A fume duct lies on top of a steel beam, which forms its floor. Its front and back are 2 mm steel sheets, 132 mm apart over their outer faces, and the underside of its lid is 285 mm above the beam; all the sheets end in one plane. Close that open end. The back sheet stays in place for good, on a foot of the same sheet that turns into the duct and reaches 40 mm from its outer face, while the front sheet with the lid must come off for cleaning. The duct is under light suction and carries warm cutting dust. Two ends per machine make 600 a year.

A flat plate over the end of the duct is enough, because suction pulls it inward onto the sheet edges. It is laser cut from 2 mm DC01, the same sheet as the duct, so both weld with the same settings.

It measures 132 x 284 mm. The width matches the duct's outer faces, so the plate covers both sheet edges without standing out. It is welded to the back sheet only; the front and lid merely meet it and can be taken away.

The lower edge stays 1 mm above the beam, so the plate never holds the duct off its seat. The back sheet's foot shuts 40 mm of that slot and the front sheet's edge 2 mm; the 90 mm² left open leak little beside a duct of this section. The corners have a radius of 2 mm.

CAD program (FreeCAD, mm):

```python
"""Duct end, drawn where it stands in the machine: x runs from the front sheet's outer face (1845) to the back sheet's (1977), y is the height, with the beam's top at 465, and z is the thickness."""

import FreeCAD as App
import Part
from FreeCAD import Vector

CROSS_TOP = 465
DUCT_Y = (1845, 1977)
DUCT_TOP = 750
DUCT_T = 2


def span(pair):
    return pair[1] - pair[0]


def oblong(x, y, height, radius):
    """A plate between two pairs of coordinates, with its upright edges rounded."""
    plate = Part.makeBox(span(x), span(y), height, Vector(x[0], y[0], 0))
    upright = [e for e in plate.Edges if e.BoundBox.ZLength > height / 2]
    return plate.makeFillet(radius, upright)


result = oblong(DUCT_Y, (CROSS_TOP + 1, DUCT_TOP), DUCT_T, 2)
Part.show(result)
```
